Design the upper body of a 4.7 kg benchtop centrifuge on four 35 mm suction feet, which encloses mains parts, is wiped with 70% ethanol and may be used to lift it; 3,000 a year. In mm from the rotor's axis on the bench (x right, y forward), it meets a tray 237 wide, rebated inside its rim, at z 50.5, with wells, for 3.5×13 tapping screws, ending at z 72 at (±68,-55) and (±60,104); a 124 rotor lifts out through it, a guard bowl of 142.4 bore ends at z 90, the lid's striker, 6 wide, enters at radius 74.5 to 90, 38° right of forward, and hinge arms 84.6 overall pass its rear wall, outside a rear bracket's two hinge lugs, 50 apart; the bracket's back, 92 wide, closes the opening there. A control film, 87.5×54, leans back 38° from upright with its top at y 113.5, z 106.5, over a 61×17×1 pane centred 13.5 down, M3 screws at (±35,24), (±9,47.5) and 3.5 key plungers at (±25,27.5), (±10.7,27.5), (±18,39.5), (0,39.5), measured down the film.

The body surrounds mains parts, so I take flame-retardant PC-ABS V0. Injection moulding makes deck, collar and panel seat in one piece with walls of 2 to 3 mm.

The mouth is 136 mm wide and leaves 6 mm all round the rotor. Its collar hangs to z 87, 3 mm below the top of the bowl's wall and inside it, so spills at the mouth drip into the bowl; what runs into the latch slot misses it and lands on the lid's lock, which works at 24 V. The latch slot, 7.6 mm wide, leaves the striker 0.8 mm on each side, and the 87 mm rear notch leaves the hinge arms at least 1.2 mm.

The panel faces forward, across the mould's opening, so a slide forms it; the window's sills lie level to let that slide out. The eleven key and screw holes stand square to the panel, 38° off the slide's path, so they are drilled and countersunk after moulding. The pane drops into a rebate 1 mm deep and the screw heads are countersunk, so the film lies flat.

A lip 2.5 mm deep locates the tray. Lifting loads each of the four screw bosses with 4.7 × 9.81 / 4 = 12 N. Suction feet that still hold the bench add up to 0.1 × π/4 × 35² = 96 N each, so a boss may carry 108 N. On its section of 28 mm² that is 4 N/mm², against a yield of about 50 for PC-ABS.

The model, in build123d:

```python
"""Upper housing."""

from functools import cache
from math import cos, radians, sin, sqrt, tan
from build123d import *

UP = (Align.CENTER, Align.CENTER, Align.MIN)
DOWN = (Align.CENTER, Align.CENTER, Align.MAX)
CUT = Mode.SUBTRACT
CLEAR, SUNK_D = {2: 2.4, 3: 3.4, 4: 4.5}, 6.8  # clearance holes, and the countersink for ISO 10642 M3
WALL, DRAFT = 2.5, 1
CORNER_R, ROOT_R, SHUT_OFF = WALL / 2, 0.8, 4  # radii between walls and at the roots of ribs and bosses, and the lean at which a mould's halves shut
SEAM_Z = 50.5
RIM_Z = 84
DECK_Z = 93
BODY_PLAN = (118.5, -15, 340, 156, -112, 28)
UPPER_PLANS = {SEAM_Z: BODY_PLAN, 64: (116.8, -15, 336, 150.5, -111.7, 26), 86: (109, -15, 262, 131.5, -111.2, 14), 116: (95, -20, 200, 105.5, -110.5, 8)}
DECK_PLAN, DECK_DRAFT = (102.5, -8, 120, 102, -107, 8), 3
LIP = 2.5
RIM_R = 900
NOTCH_W = 87
NOTCH_Y = -103
SHOULDER_W = 105
NOTCH_PARTING = Location((0, BODY_PLAN[4] + 0.2, SEAM_Z), (-SHUT_OFF, 0, 0))  # in the notch the mould parts on a plane that leans through the rear wall
MOUTH_R, MOUTH_Z, HOOD_W, HOOD_Z = 68, 87, 48.5, 86
WELLS, WELL_Z = [(-68, -55), (68, -55), (-60, 104), (60, 104)], 72
PANEL_TILT, PANEL_TOP = 38, (0, 113.5, 106.5)
PANEL = Plane(PANEL_TOP, x_dir=(-1, 0, 0), z_dir=(0, cos(radians(PANEL_TILT)), sin(radians(PANEL_TILT))))
KEYPAD_W = 88
KEYPAD_H = 54
BAND_PROUD = 3.8
BAND_CROWN = 360
PANE, PANE_Y, PANE_T = (61, 17), -13.5, 1  # the pane lies on a ledge under the film
KEYS = [(-25, -27.5), (-10.7, -27.5), (10.7, -27.5), (25, -27.5), (-18, -39.5), (0, -39.5), (18, -39.5)]
KEY_HOLE = 5
PANEL_SCREWS = [(-35, -24), (35, -24), (-9, -47.5), (9, -47.5)]
LOCK = Rot(0, 0, -38)
SLOT_Y, SLOT_W = (73.2, 91.3), 7.6


def turned(points, radius=0, rounded=()):
    """A solid about z from its half section; the corners with the listed numbers are rounded."""
    with BuildPart() as solid:
        with BuildSketch(Plane.XZ) as half:
            Polygon(*points, align=None)
            if rounded:
                fillet([half.vertices().sort_by_distance(points[k])[0] for k in rounded], radius)
        revolve()
    return solid.part


def plan(half, waist, side_r, nose, rear, corner, inset=0):
    """The housing's kind of outline: a flat rear, two side arcs and a round nose, all tangent."""
    centre, length = half - side_r, nose - waist
    nose_r = (side_r**2 - centre**2 - length**2) / (2 * (side_r - length))
    meet = Vector(centre, waist) + Vector(-centre, length - nose_r).normalized() * (side_r - inset)
    heel = centre + sqrt((side_r - inset) ** 2 - (rear + inset - waist) ** 2)
    with BuildSketch() as outline:
        with BuildLine():
            Line((-heel, rear + inset), (heel, rear + inset))
            RadiusArc((heel, rear + inset), meet, inset - side_r)
            ThreePointArc(meet, (0, nose - inset), (-meet.X, meet.Y))
            RadiusArc((-meet.X, meet.Y), (-heel, rear + inset), inset - side_r)
        make_face()
        fillet(outline.vertices().group_by(Axis.Y)[0], corner - inset)
    return outline.sketch


def prism(outline, z, height, taper=DRAFT):
    """An outline drawn up or down from z, narrowing by the taper."""
    with BuildPart() as solid:
        with BuildSketch(Plane.XY.offset(z)):
            add(outline)
        extrude(amount=height, taper=taper)
    return solid.part


def above_rim(lift=0, radius=RIM_R):
    """All that lies above the seam between housing and lid."""
    with BuildPart() as solid:
        with BuildSketch(Plane.YZ):
            with Locations((BODY_PLAN[4], RIM_Z + radius)):
                Circle(radius - lift)
            Rectangle(440, 440, mode=Mode.INTERSECT)
        extrude(amount=170, both=True)
    return solid.part


def keypad_outline(grow=0):
    half = KEYPAD_W / 2
    with BuildSketch() as outline:
        with BuildLine():
            ThreePointArc((-half - 0.5, -2.5), (0, 0), (half + 0.5, -2.5))
            Line((half + 0.5, -2.5), (half - 5, 3 - KEYPAD_H))
            ThreePointArc((half - 5, 3 - KEYPAD_H), (0, -KEYPAD_H), (5 - half, 3 - KEYPAD_H))
            Line((5 - half, 3 - KEYPAD_H), (-half - 0.5, -2.5))
        make_face()
        fillet(outline.vertices().group_by(Axis.Y)[-1], 7)
        fillet(outline.vertices().group_by(Axis.Y)[0], 17)
        if grow:
            offset(amount=grow)
    return outline.sketch


def front_band(inset):
    """The raised band that carries the keypad, with an upright chin above the seam."""
    with BuildPart() as band:
        for y, half in ((16, 49.5), (-75, 44)):
            with BuildSketch(Plane(PANEL.from_local_coords((0, y, 0)), x_dir=PANEL.x_dir, z_dir=-PANEL.y_dir)) as section:
                top, edge, sag = BAND_PROUD - inset, half - 0.5 * inset, half**2 / BAND_CROWN / 2
                with BuildLine():
                    crown = RadiusArc((-edge, top - sag), (edge, top - sag), BAND_CROWN)
                    Polyline(crown @ 1, (edge + 16, top - 26), (-edge - 16, top - 26), crown @ 0)
                make_face()
                fillet(section.vertices().group_by(Axis.Y)[-1], 6 - inset)
        loft(ruled=True)
        add(prism(plan(*BODY_PLAN, 0.5 + inset), SEAM_Z + 0.5, 70, 2), mode=Mode.INTERSECT)
    return band.part


def deck_block(inset, z, height, past=0):
    """The deck's outline, widening up or down from z. Its edge at z is rounded, unless it runs on past z."""
    with BuildPart() as block:
        add(prism(plan(*DECK_PLAN, inset - abs(height) * tan(radians(DECK_DRAFT))), z + height, past - height, DECK_DRAFT))
        if not past:
            fillet(block.edges().filter_by_position(Axis.Z, z - 1, z + 1), CORNER_R)
            split(bisect_by=Plane.YZ, keep=Keep.BOTTOM)
            mirror(about=Plane.YZ)
    return block.part


def over_rim(inset):
    """All that lies above the rim, and above deck and shoulders where they stand on it at the rear."""
    with BuildPart() as sky:
        add(above_rim(-inset))
        add(deck_block(inset, DECK_Z - inset, -15, 0 if inset else 25), mode=CUT)
        if not inset:
            fillet(sky.edges(Select.NEW), CORNER_R)
        with BuildSketch(Plane.XY.offset(DECK_Z - inset)):
            with Locations((0, DECK_PLAN[4])):
                Rectangle(SHOULDER_W - 2 * inset, 20)
        extrude(amount=-15, taper=-DECK_DRAFT, mode=CUT)
    return sky.part


def over_deck(inset):
    """All that lies above the deck, and above the rim where it rises past the deck at the front."""
    with BuildPart() as sky:
        add(above_rim(-inset))
        add(deck_block(1.5 - inset, DECK_Z - inset, 30, -25 if inset else 0))
        if inset:
            fillet(sky.edges(Select.NEW), CORNER_R)
        split(bisect_by=Plane.XY.offset(DECK_Z - inset))
    return sky.part


@cache
def upper_form(inset=0):
    """The upper housing as a solid; with an inset, what lies that far inside its skin. Each face of the wall is rounded in its inside corners."""
    with BuildPart() as form:
        for z, sizes in UPPER_PLANS.items():
            with BuildSketch(Plane.XY.offset(z)):
                add(plan(*sizes, inset * (1.15 if z > SEAM_Z else 1)))
        loft()
        add(front_band(inset))
        add(over_rim(inset), mode=CUT)
        if inset == WALL:
            fillet(form.edges(Select.NEW), CORNER_R)
        add(over_deck(inset), mode=CUT)
        with BuildSketch(PANEL.offset(-inset)) as seat:
            add(keypad_outline(0.4 + 0.7 * inset))
        extrude(amount=30, taper=-10, mode=CUT)
        if inset:  # inside, the back of the keypad's brow is upright, so that the core draws
            extrude(seat.sketch, 30, (0, -0.03, 1), mode=CUT)
    return form.part


def upper_notch():
    with BuildPart() as notch:
        with BuildSketch(NOTCH_PARTING):
            side = [(NOTCH_W / 2 + 0.2 * abs(y), y) for y in (-5, 0, 10)]  # upright, and drafted both ways from the parting
            Polygon(*side, *[(-x, y) for x, y in side[::-1]], align=None)
        extrude(amount=45, both=True)
        split(bisect_by=Plane.XZ.offset(-NOTCH_Y))
    return notch.part


def hood(inset=0):
    """The deck's round edge between the hinge lugs, where the air leaves."""
    with BuildPart() as solid:
        with BuildSketch(Plane.YZ):
            with Locations((NOTCH_Y, DECK_Z - 7.5)):
                Circle(7.5 - inset)
        extrude(amount=HOOD_W, both=True)
        with BuildSketch(Plane.XZ.offset(-NOTCH_Y)):
            with Locations((0, HOOD_Z)):
                Trapezoid(HOOD_W, 8, 90 - SHUT_OFF, align=(Align.CENTER, Align.MIN))
        extrude(amount=8, mode=Mode.INTERSECT)
    return solid.part


def window_hole():
    """The pane's rebate and the opening inside its ledge. Their sills lie level, so that the mould's slide leaves along y."""
    with BuildPart() as hole:
        for grow, depths in ((0.2, (0, PANE_T)), (-1, (PANE_T, WALL))):
            for depth in depths:
                with BuildSketch(PANEL.offset(-depth)):
                    with Locations((0, PANE_Y + PANE[1] / 2 + grow)):
                        RectangleRounded(PANE[0] + 3 * grow - 0.1 * depth, PANE[1] + 2 * grow + 0.85 * (PANE_T - depth), 1, align=(Align.CENTER, Align.MAX))
            loft()
    return hole.part


def upper_moulding():
    with BuildPart() as bosses:
        with Locations(*[(x, y, WELL_Z) for x, y in WELLS]):
            Cone(3.3, 3.7, DECK_Z + 6 - WELL_Z, align=UP)
            Cone(1.45, 1.25, DECK_Z + 6 - WELL_Z, align=UP, mode=CUT)
        add(upper_form(WALL / 2), mode=Mode.INTERSECT)
    with BuildPart() as shell:
        add(upper_form())
        add(upper_form(WALL), mode=CUT)
        with BuildPart():  # lip
            add(prism(plan(*BODY_PLAN, 1.35), SEAM_Z, -LIP))
            add(prism(plan(*BODY_PLAN, WALL), SEAM_Z, -LIP, -DRAFT), mode=CUT)
        add(bosses.part)
        fillet(shell.edges(Select.NEW).filter_by(GeomType.CIRCLE).group_by(SortBy.RADIUS)[-1], ROOT_R)
        add(upper_notch(), mode=CUT)
        with BuildPart():
            add(hood())
            add(hood(WALL), mode=CUT)
        add(turned([(0, MOUTH_Z), (MOUTH_R + 2, MOUTH_Z), (MOUTH_R + 2.2, DECK_Z - 1), (0, DECK_Z - 1)]))
        fillet(shell.edges(Select.NEW), CORNER_R)
        add(turned([(0, MOUTH_Z), (MOUTH_R, MOUTH_Z), (MOUTH_R + 0.3, DECK_Z - 1), (MOUTH_R + 1.3, DECK_Z), (0, DECK_Z)]), mode=CUT)
        with BuildSketch(Plane.XY.offset(DECK_Z)):
            with Locations(LOCK * Pos(0, sum(SLOT_Y) / 2)):
                RectangleRounded(SLOT_W, SLOT_Y[1] - SLOT_Y[0], 0.6)
        extrude(amount=-WALL, mode=CUT)
        add(window_hole(), mode=CUT)
    return shell.part


with BuildPart() as shell:
    add(upper_moulding())
    with Locations(PANEL):  # under the keypad
        with Locations(*KEYS):
            Hole(KEY_HOLE / 2, WALL + 1)
        with Locations(*PANEL_SCREWS):
            Hole(CLEAR[3] / 2, WALL + 1)
            Cone(0, SUNK_D / 2, SUNK_D / 2, align=DOWN, mode=CUT)

result = shell.part
```
